Our quadcopter touches walls with a carbon tube, 5 mm across, that runs along x above the frame. This part is the lower half of the tube's clamp and its stand.

Datum: the aircraft's centre, z = 0 on top of four M2.5 threaded pillars at (±32.2, ±20.2) mm. The tube's axis is at y = 0, z = 7.8. The upper clamp half is 16 wide, runs from x = -60 to 65, has its lower face at z = 8.2 and takes 2.2 mm screws from below at x = -44, 24 and 36, y = ±7. A sleeve, 8 across, is bonded on the tube from x = 4.2 to 19.2. A wall pushes the tube toward -x with 25 N, and the sleeve must pass this on. The touching end, at x = 391, also carries 50 g.

Below, a floating controller's lid lies at z = -5.5, and its plugs rise from |y| = 27 outward. They are pulled upward. Two a year.

The tube needs a long hold, since its tip reaches far out. I make the seat 125 mm long, as long as the upper half, on a 3 mm deck of 76 x 49 mm that spans the pillars. At 49 mm the deck ends 2.5 mm short of the plugs, so they pull out past its edge.

The seat touches the tube only at five blocks on a bar 3.4 mm thick. Its top stops at z = 7.4. That leaves 0.8 mm to the upper half, so the six screws close on the tube.

The sleeve lies between two of the blocks with 0.2 mm at each end. The wall's push goes into the block from x = 1 to 4. Its root is 16 x 3 mm, so even the full 25 N makes only 0.5 MPa of shear. Bending counts for more: the push lands at most 4 mm above the root, and 100 N mm on a section modulus of 24 mm³ makes 4.2 MPa. PETG holds some 20 MPa across its printed layers, so the block is strong enough.

It is printed in PETG on its flat underside, with the seat upward. Two long slots lighten the deck beside the bar.

The model, in FreeCAD:

```python
"""Rod deck."""

import math
import FreeCAD as App
import Part
from FreeCAD import Vector

ARM_ANGLES = (45, 135, 225, 315)  # the frame's four arms, in degrees from +x; the pillars stand over their inner ends
CLEAR = {2: 2.4, 2.2: 2.6, 2.5: 2.9, 3: 3.4, 6.35: 6.8}  # clearance holes
INNER_SCREW = (37, 8.5)
DECK_L, DECK_W, DECK_T, DECK_R, DECK_SLOT = 76, 49, 3, 4, (15, 52, 3)
CLAMP_W, CLAMP_H, CLAMP_BAR, CLAMP_SPLIT, ROD_UP = 16, 15.4, 3.4, 0.8, 7.8
CLAMP_BLOCKS = ((-60, -40), (1, 4), (19.4, 29), (31.5, 41), (55, 65))
CLAMP_SCREWS = [(x, y) for x in (-44, 24, 36) for y in (-7, 7)]
CLAMP_BOSS_D = 6.5
ROD_D = 5
ROD_L = 500  # the tube's length; here it only makes the bore run right through


def turned(x, y, angle):
    """A point of an arm, in the aircraft's plan."""
    c, s = math.cos(math.radians(angle)), math.sin(math.radians(angle))
    return x * c - y * s, x * s + y * c


def pair(point):
    """A point and its mirror image across the x axis."""
    return [(point[0], -point[1]), point]


INNER_SCREWS = [turned(*p, a) for a in ARM_ANGLES for p in pair(INNER_SCREW)]
DECK_SCREWS = [p for p in INNER_SCREWS if abs(p[0]) > abs(p[1])]


def rounded_plate(x0, x1, width, height, radius):
    """A plate on z = 0, centred on the x axis, with rounded upright edges."""
    plate = Part.makeBox(x1 - x0, width, height, Vector(x0, -width / 2, 0))
    upright = [e for e in plate.Edges if e.BoundBox.ZLength > height / 2]
    return plate.makeFillet(radius, upright)


def slot(x, y, length, width, height):
    """A round-ended slot along x, standing on z = 0."""
    r = width / 2
    a = length / 2 - r
    edges = [
        Part.LineSegment(Vector(x - a, y - r, 0), Vector(x + a, y - r, 0)).toShape(),
        Part.Arc(Vector(x + a, y - r, 0), Vector(x + a + r, y, 0), Vector(x + a, y + r, 0)).toShape(),
        Part.LineSegment(Vector(x + a, y + r, 0), Vector(x - a, y + r, 0)).toShape(),
        Part.Arc(Vector(x - a, y + r, 0), Vector(x - a - r, y, 0), Vector(x - a, y - r, 0)).toShape(),
    ]
    return Part.Face(Part.Wire(edges)).extrude(Vector(0, 0, height))


def clamp_body():
    """Both halves of the clamp in one: two bars, with blocks between them that are bored for the rod."""
    x0, x1 = CLAMP_BLOCKS[0][0], CLAMP_BLOCKS[-1][1]
    body = rounded_plate(x0, x1, CLAMP_W, CLAMP_H, 2)
    gaps = [
        Part.makeBox(b - a, CLAMP_W, CLAMP_H - 2 * CLAMP_BAR, Vector(a, -CLAMP_W / 2, CLAMP_BAR))
        for (_, a), (b, _) in zip(CLAMP_BLOCKS, CLAMP_BLOCKS[1:])
    ]
    body = body.cut(gaps)
    bosses = [Part.makeCylinder(CLAMP_BOSS_D / 2, CLAMP_H, Vector(x, y, 0)) for x, y in CLAMP_SCREWS]
    body = body.multiFuse(bosses).removeSplitter()
    rod = Part.makeCylinder(ROD_D / 2, ROD_L, Vector(-ROD_L / 2, 0, ROD_UP), Vector(1, 0, 0))
    return body.cut(rod)


body = clamp_body()
split_z = ROD_UP - CLAMP_SPLIT / 2
lower = body.common(Part.makeBox(200, 100, split_z + 1, Vector(-100, -50, -1)))

plate = rounded_plate(-DECK_L / 2, DECK_L / 2, DECK_W, DECK_T, DECK_R)
plate = plate.cut([slot(x, y, *DECK_SLOT[1:], DECK_T) for x, y in pair((0, DECK_SLOT[0]))])
deck = lower.fuse(plate).removeSplitter()

holes = [Part.makeCylinder(CLEAR[2.5] / 2, CLAMP_H + 2, Vector(x, y, -1)) for x, y in DECK_SCREWS]
holes += [Part.makeCylinder(CLEAR[2.2] / 2, CLAMP_H + 2, Vector(x, y, -1)) for x, y in CLAMP_SCREWS]
deck = deck.cut(holes).removeSplitter()

result = deck
Part.show(result)
```
